Steel screws hold the hinge of a spin coater's lid. They sit at the bottom of round holes in polypropylene blocks, where resist and solvent would collect. Each hole needs a cover.

- Holes: 10 mm in diameter, square to a flat face, with at least 9 mm free above the screw's head.
- The cover ends flush, so that the face can be wiped.
- Acetone, isopropanol and resist must stay out.
- It is pushed in by hand or with a light tap, and holds without glue.
- Service staff must be able to get it out again from the front, with nothing to grip at the rim.
- On the lid's block, a stop bar held by two screws lies flat on the face and covers part of four of the holes: 5 mm of the upper two, 2.5 mm of the lower two. It is fitted after the covers.
- A machine has eight such holes, so 3,200 a year.

With 3,200 a year and a plain round shape, this is a bar-turned part, in polypropylene like the blocks.

It is 3 mm thick, which fits easily in the 9 mm above the screw. The first millimetre is a sealing land of 10.09 mm, pressed into the 10 mm hole. Behind it a 0.6 mm neck is cut 0.3 mm deep, and then a second ring of the full diameter grips again, so the plug seals and holds at two places. The last millimetre tapers to 9.49 mm, so that the plug starts straight.

Flush in its hole, it offers no edge to pull on. A dimple 2.5 mm wide and 0.7 mm deep in the middle of the face starts a wood screw, which then draws the plug. A plug that has been drawn this way is replaced. The four plugs partly under the stop bar can be drawn only once the bar has been unscrewed, with the lid shut.

CAD program (FreeCAD, mm):

```python
"""Hinge plug. The dimple starts the screw that draws it."""

from math import radians, tan

import FreeCAD as App
import Part
from FreeCAD import Vector

PLUG_D, PLUG_H, PLUG_DIMPLE, PLUG_DIMPLE_ANGLE = 10, 3, 2.5, 120
PLUG_BARB_L, PLUG_NECK_L, PLUG_BARB = 1.4, 0.6, 0.3
PLUG_PRESS = 0.09


def turned(points):
    corners = [Vector(u, 0, v) for u, v in points]
    profile = Part.Face(Part.makePolygon(corners + corners[:1]))
    return profile.revolve(Vector(0, 0, 0), Vector(0, 0, 1), 360)


def flush_plug(d):
    """Keeps chemicals off the metal in a hole of diameter d: a sealing land, a neck, and a barb with its lead-in."""
    r, barb = (d + PLUG_PRESS) / 2, PLUG_BARB_L - PLUG_H
    return turned([(0, 0), (r, 0), (r, barb + PLUG_NECK_L), (r - PLUG_BARB, barb + PLUG_NECK_L), (r - PLUG_BARB, barb), (r, barb),
                   (r, 1 - PLUG_H), (r - PLUG_BARB, -PLUG_H), (0, -PLUG_H)])


dimple_h = PLUG_DIMPLE / 2 / tan(radians(PLUG_DIMPLE_ANGLE / 2))
dimple = Part.makeCone(0, PLUG_DIMPLE / 2, dimple_h, Vector(0, 0, -dimple_h))

result = flush_plug(PLUG_D).cut(dimple)
Part.show(result)
```
